The operator's desk beside a measuring machine has two sheet-steel sides, and each needs a foot. Datum: the middle of the side's length, on the floor.

- The side is 680 mm long. Its bottom flange, 40 mm wide, lies 28 mm over the floor.
- Rubber pads, 20 mm across and 8 mm high, go between foot and floor.
- A keyboard shelf sticks out in front, to 515 mm from the datum. The foot must not reach beyond it.
- The loaded desk weighs 60 kg, centred over the datum.
- Somebody will sit on the shelf's edge one day: 1,000 N, perhaps all over one side. The desk must not tip and the foot must not bend for good.
- Ends closed, so that no dirt gathers in them.
- 120 a year.

Tipping sets the length. Were the foot as long as the side, its front pad would stand 320 mm ahead. The sitter then turns the desk with 1,000 N x 195 mm = 195 N m, against 590 N x 320 mm = 189 N m of desk, and over it goes. So the foot reaches 135 mm further forward and is 815 mm long. Its front pad stands at 455 mm, and the sum becomes 60 against 268 N m.

Pad and flange leave 20 mm of height, and the flange is 40 wide. Flat tube 40 x 20 x 2 in S235 fits both and welds along the flange. With the sitter over one side, about 1,200 N rise through its front pad, 115 mm ahead of the side's end. That is 138 N m, or about 100 MPa, well below yield.

The tube is only sawn to length. The open ends take stock plastic plugs, and the pads are glued on.

The part in CadQuery (millimetres):

```python
"""Desk foot. The origin is the middle of the tube, 67.5 ahead of the datum and 18 over the floor; +x is forward, +z up."""

import cadquery as cq

DESK_FLANGE = 40
SKID_L, SKID_H, SKID_WALL, SKID_R = 815, 20, 2, 3  # the desk's feet reach forward under the keyboard shelf


def skid_section(inset=0):
    return (
        cq.Sketch()
        .rect(DESK_FLANGE - 2 * inset, SKID_H - 2 * inset)
        .vertices()
        .fillet(SKID_R - inset)
        .reset()
    )


def make_desk_foot():
    tube = cq.Workplane("YZ").placeSketch(skid_section()).extrude(SKID_L / 2, both=True)
    bore = cq.Workplane("YZ").placeSketch(skid_section(SKID_WALL)).extrude(SKID_L / 2, both=True)
    return tube.cut(bore)


result = make_desk_foot()
```
